- Stows a surgeon's foot pedal low on the rear of a theatre cart. The pedal is lifted out upward.
- Pedal: 100 mm wide, 82 long, 28 thick, 260 g, with a 3 m lead of 3.5 mm that must stow too.
- Mounts on a nearly upright iron wall. Datum: a point on the wall's centre line, 139 mm above the floor.
- M5 threads 22 mm left and right of the datum. The lead comes through the wall 30 mm left and 15 below.
- With the pedal out, a hand key must reach a 10 mm hole 12 mm right and 23 below.
- The cart's body overhangs the wall by 33 mm, starting 44.5 mm above the datum; its underside rises outward at 12°.
- Castors swing to within 88 mm of the centre line on both sides.
- Wiped with disinfectant; 60 a year.

The overhang decides the layout. A pedal stowed against the wall could not be lifted out, so its slot starts 47 mm from the wall and clears the body by 14 mm. The space behind it, 39 mm deep and 106 wide, takes the lead: nine turns of about 96 by 74 mm make 3 m. Two 3 mm ribs keep the pedal out of that space.

The pedal stands on end in a slot 101 by 29 mm, open at the top. A 76 by 64 mm window in front lets a finger push it up and, once it is out, lets the key through to its hole.

It is a deep box with inner ribs and little load, and 60 a year don't pay for a mould, so it is printed in PETG. The back is 5 mm thick under the two M5 screws. At 116 mm wide it stays clear of the castors.

Two 8 mm holes drain the floor on the centre line, 40 and 70 mm from the wall: one for the lead's space and one for the pedal's slot. On a closed floor, what drips off the pedal or the cloth would stand up to 7 mm deep, as high as the window's sill.

The top edge lies 44 mm above the datum. At that height it would pass only 0.5 mm under the body at the wall, while a rough iron casting can stray by 1 mm or more. So the edge is 3 mm lower over the 10 mm next to the wall, and passes 3.5 mm under the body there. Further out the body's underside has risen by another 2 mm or more, which leaves at least 2.6 mm over the full height.

The part in CadQuery (millimetres):

```python
"""Pedal holder."""

import cadquery as cq

CLEAR = {2: 2.4, 2.5: 2.9, 3: 3.4, 4: 4.5, 5: 5.5, 6: 6.6, 8: 9, 10: 11, 12: 13}
JACK_Z, JACK_WORM = 80, (12, 36)
HOLDER, HOLDER_Z, HOLDER_WALL, HOLDER_WINDOW, HOLDER_SCREWS = (82, 116, 88), 139, 5, (76, 64), [(-22, 0), (22, 0)]
PEDAL, PEDAL_SLOT, PEDAL_LEAD = (100, 82, 28), 47, (-30, -15)  # the pedal stands on end in front of its lead


def make_pedal_holder():
    """The origin is the datum on the wall: x runs right, y up and z out from the wall.
    Open at the top (+y); two ribs part the pedal's slot from the room for its lead."""
    (deep, wide, high), wall = HOLDER, HOLDER_WALL
    holder = (
        cq.Workplane("XY")
        .box(wide, high, deep, centered=(True, True, False))
        .edges("|Z and <Y")
        .fillet(8)
        .faces(">Z")
        .edges()
        .chamfer(3)
    )

    for across, start, end in (
        (wide - 2 * wall, wall, PEDAL_SLOT - 3),
        (wide - 6 * wall, PEDAL_SLOT - 3, PEDAL_SLOT),
        (PEDAL[0] + 1, PEDAL_SLOT, PEDAL_SLOT + PEDAL[2] + 1),
    ):
        room = cq.Workplane("XY", origin=(0, 1.5 * wall, start)).rect(across, high + wall).extrude(end - start)
        holder = holder.cut(room)

    window = (
        cq.Workplane("XY", origin=(0, 0, deep - 2 * wall))
        .rect(*HOLDER_WINDOW)
        .extrude(2 * wall)
        .edges("|Z")
        .fillet(8)
    )
    screws = cq.Workplane("XY").pushPoints(HOLDER_SCREWS).circle(CLEAR[5] / 2).extrude(wall)
    leads = (
        cq.Workplane("XY")
        .pushPoints([PEDAL_LEAD, (JACK_WORM[0], JACK_Z + JACK_WORM[1] - HOLDER_Z)])
        .circle(10 / 2)
        .extrude(wall)
    )
    # drains in the floor
    drains = (
        cq.Workplane("XZ", origin=(0, -high / 2, 0))
        .pushPoints([(0, 40), (0, 70)])
        .circle(8 / 2)
        .extrude(-wall)
    )
    # next to the wall the top edge is 3 lower, clear of the rough casting above
    relief = cq.Workplane("XY", origin=(0, high / 2, -1)).rect(wide + 2, 6).extrude(11)

    return holder.cut(window).cut(screws).cut(leads).cut(drains).cut(relief)


result = make_pedal_holder()
```
